- The floating plate from which a 4.6 kg camera gimbal hangs under a drone. It rests on rubber dampers that keep rotor vibration from the camera.
- Datum: the gimbal's vertical axis.
- Eight dampers at (±77.5, ±46) and (±98.5, ±46). Their necks fit 8 mm holes in a 3 mm plate.
- Gimbal flange beneath, 44 across: four M4 on a 28 circle, at 45°.
- Four fixed hexagon spacers, 5.5 across flats, pass at (±88, ±18). They must not touch in normal flight, but should limit sideways travel.
- Hard landing: about nine times the gimbal's weight, 410 N.
- The structure above leaves 8 mm over the plate's underside.
- 40 a year, outdoors.

The dampers set the thickness at 3 mm, so strength has to come from the outline and the alloy. The plate is laser-cut 7075, anodised.

It is 230 x 116 over four lobes that carry a pair of dampers each. Between the lobes it narrows to 76, which is enough round the gimbal's flange.

Two windows of 40 x 34 lighten it between flange and dampers. Beside them 42 mm of width is left. In the hard landing, half the load acts 44 further out: 205 x 44 over 63 mm³ is about 143 MPa. 7075 yields near 500, which leaves room for the gimbal swinging as well.

The spacers pass through 13 mm holes. Across their corners they measure 6.4, so the plate floats about 3.3 each way before it meets them.

The model, in CadQuery:

```python
"""Gimbal plate."""

import math
import cadquery as cq

CLEAR = {2: 2.4, 3: 3.4, 4: 4.5, 5: 5.5, 6: 6.6, 8: 8.4}
DAMPER_HOLE_D = 8
DAMPER_PLATE_T = 3
CARRIER_LOBE = [(115, 38), (108, 58), (67, 58), (60, 38)]  # round each pair of dampers
CARRIER_X = 88
SPIGOT_PCD = 28


def polar(r, angle):
    return r * math.cos(math.radians(angle)), r * math.sin(math.radians(angle))


def circle_of(pcd, count=4, start=45):
    return [polar(pcd / 2, start + k * 360 / count) for k in range(count)]


def corners(x_pitch, y_pitch):
    return [(sx * x_pitch / 2, sy * y_pitch / 2) for sx, sy in ((1, 1), (-1, 1), (-1, -1), (1, -1))]


def mirrored(half):
    return half + [(-x, y) for x, y in half[::-1]]


CARRIER_SCREWS, DAMPERS = corners(2 * CARRIER_X, 36), corners(155, 92) + corners(197, 92)

half = mirrored(CARRIER_LOBE)
plate = (
    cq.Workplane("XY")
    .polyline(half + [(-x, -y) for x, y in half])
    .close()
    .extrude(DAMPER_PLATE_T)
    .edges("|Z")
    .fillet(5)
)
windows = (
    cq.Workplane("XY")
    .rarray(108, 1, 2, 1)
    .rect(40, 34)
    .extrude(DAMPER_PLATE_T)
    .edges("|Z")
    .fillet(10)
)
plate = plate.cut(windows)
for points, d in ((DAMPERS, DAMPER_HOLE_D), (circle_of(SPIGOT_PCD), CLEAR[4]), (CARRIER_SCREWS, 13)):
    plate = plate.cut(cq.Workplane("XY").pushPoints(points).circle(d / 2).extrude(DAMPER_PLATE_T))

result = plate
```
